A post stands on a 5 mm square carbon tube, the arm of a flying toy. This part closes the post's saddle from below and holds it on the tube. Positions count from the tube's axis at the post's centre.

What the post offers:
- a face level with the tube's underside (-2.5), with two 1.3 mm holes, 4.5 mm deep, for 1.7 x 5 mm screws, 4.9 mm to one side and ±4.6 along the tube;
- on the other side a lug 4 mm wide, with its top at +0.5, which stands out from 3.9 to 5.3 mm;
- a saddle 14 mm long, with two ribs in its roof, 3 mm apart, that reach down to +2.43, which is 0.07 mm into the tube.

What the part must do:
- grip tubes whose size varies by a few hundredths of a millimetre;
- hold against 0.21 N m that tries to turn the post about the tube;
- go on by hand, with as few screws as will do.

180,000 a year.

Screws on both sides would mean four for each post. Here a loop hangs on the post's lug, and two screws on the other side pull the plate shut like a lid. That saves twelve screws on each craft.

The plate is ABS, 14 mm long and 1.4 mm thick. If its ribs alone took the turning moment, at 3 mm spacing, they would press with 70 N. Over the 9.5 mm between loop and screws that gives about 34 MPa in the plate. This is close to the limit of ABS, but the saddle's side walls share the load.

Two ribs on the upper face stand 0.07 mm proud and press on the tube, as do the two in the saddle. They are hardly crushed: that would take some 200 N on each, while the plate, as a beam between loop and screws, bows by the whole 0.14 mm under about 37 N on each. The plate can then seat hard at its screws while the tube is still gripped. The bow puts some 27 MPa in the plate for good, and ABS creeps under that, so part of the grip will fade. The turning moment hardly raises the peak above the 34 MPa, as it unloads one rib while it loads the other.

The loop's eye narrows upward from 4.9 to 4.4 mm, for the 4 mm lug, and its bar is 2 mm high. The mould's core rises through the eye and forms the bar's underside, so no slide is needed.

CAD program (build123d, mm):

```python
"""Clamp cap, drawn at its height on the craft: z counts from the floor, x and y from the post's centre, and the axis of the tube (here: rod) runs along x at z = 40.5. The screws are toward +y."""

from build123d import *

WALL = 1.3
DRAFT = 1
RIB_R = 0.35
ROD = 5
ROD_Z = 40.5
ROD_LO = ROD_Z - ROD / 2
CLEAR = 1.9
HEAD_L, HEAD_HALF = 14, 3.9
CLAMP_X, CLAMP_Y, CAP_T = 4.6, 4.9, 1.4
CLAMP_CRUSH = 0.07                           # of the ribs above the rod, and again of those below it
LUG_W, LUG_Z = 4, 41


def level(z):
    return Plane.XY.offset(z)


CAP_UNDER, CAP_BACK = ROD_LO - CAP_T, -HEAD_HALF - 0.1


def loop_eye():
    with BuildPart() as eye:
        with BuildSketch(level(CAP_UNDER)):
            with Locations((0, CAP_BACK - WALL / 2)):
                Rectangle(LUG_W + 0.9, WALL + 0.8)
        extrude(amount=LUG_Z - CAP_UNDER, taper=3)
    return eye.part


under, back, eye = CAP_UNDER, CAP_BACK, loop_eye()
with BuildPart() as cap:
    with BuildSketch(level(under)) as plate:
        with Locations((0, back)):
            Rectangle(HEAD_L, CLAMP_Y + 2.1 - back, align=(Align.CENTER, Align.MIN))
        fillet(plate.vertices().group_by(Axis.Y)[-1], 2)
        with Locations((0, CLAMP_Y)), GridLocations(2 * CLAMP_X, 0, 2, 1):
            Circle(CLEAR / 2, mode=Mode.SUBTRACT)
    extrude(amount=CAP_T)
    with Locations((0, 0, ROD_LO + CLAMP_CRUSH - RIB_R)), GridLocations(0, 3, 1, 2):
        Cylinder(RIB_R, HEAD_L - 2, rotation=(0, 90, 0))
    # The loop hangs on the post's lug, so that two screws on the other side close the cap on the rod
    with BuildSketch(level(under)):
        with Locations((0, back - WALL / 2)):
            Rectangle(LUG_W + 4.4, WALL + 0.2)
    extrude(amount=LUG_Z + 2 - under, taper=DRAFT)
    add(eye, mode=Mode.SUBTRACT)

result = cap.part
```
